- Purpose: ties a platform's outermost beam to the next one in, so that a robot leaning sideways also bears on the outer beam.
- Datum: the platform's middle line, y outward; heights from the floor.
- Inner beam: flat upright face at y = 536.5.
- Outer beam: upright face at y = 1,064. From it, two flanges 6 mm thick reach 44 mm inward, one on the floor and one under the deck.
- Deck underside: 100 mm above the floor.
- Load: about 3.5 kN upward at the outer beam.
- Everything is joined for good.
- Quantity: 4,800 a year.

The rib acts as a short bracket from the inner beam. Its greatest moment is 3.5 x 0.5275 = 1.85 kN m at the inner end. A plate 9.53 mm thick and 100 mm high has a modulus of 15,900 mm³, so it sees 116 MPa even without the deck's help. S235 is enough and welds well.

The blank is 527.5 mm long, to fit between the two upright faces. Its outer corners are notched by 46 x 6 mm, which clears the flanges' edges by 2 mm and lets the rib reach the web. The inner end stays square and full height, since it meets a flat face and carries the most. Laser cutting makes the outline and both notches in one operation.

The model, in FreeCAD:

```python
"""Outer rib. x runs outward from the platform's middle line, and y up: the deck's underside is y = 0 and the floor y = -100."""

import FreeCAD as App
import Part
from FreeCAD import Vector

DECK_W = 2140
BEAM_H, BEAM_W, BEAM_T, BEAMS = 100, 50, 6, 5
CROSS_RIB_T, CROSS_RIB_PLAY = 9.53, 2  # two rows of ribs lead the sideways tilt into all five beams from the plates that anchor the robot; those end short of this rib, so their cut misses it

BAY = (DECK_W - BEAM_T) / (BEAMS - 1)  # from web to web
bay = 1

ends = (bay * BAY + BEAM_T / 2, (bay + 1) * BAY - BEAM_T / 2)
flange = ends[1] - (BEAM_W - BEAM_T + CROSS_RIB_PLAY)
points = [
    (ends[0], -BEAM_H),
    (flange, -BEAM_H),
    (flange, -BEAM_H + BEAM_T),
    (ends[1], -BEAM_H + BEAM_T),
    (ends[1], -BEAM_T),
    (flange, -BEAM_T),
    (flange, 0),
    (ends[0], 0),
]
outline = Part.makePolygon([Vector(x, y, 0) for x, y in points + points[:1]])
rib = Part.Face(outline).extrude(Vector(0, 0, CROSS_RIB_T))

result = rib
Part.show(result)
```
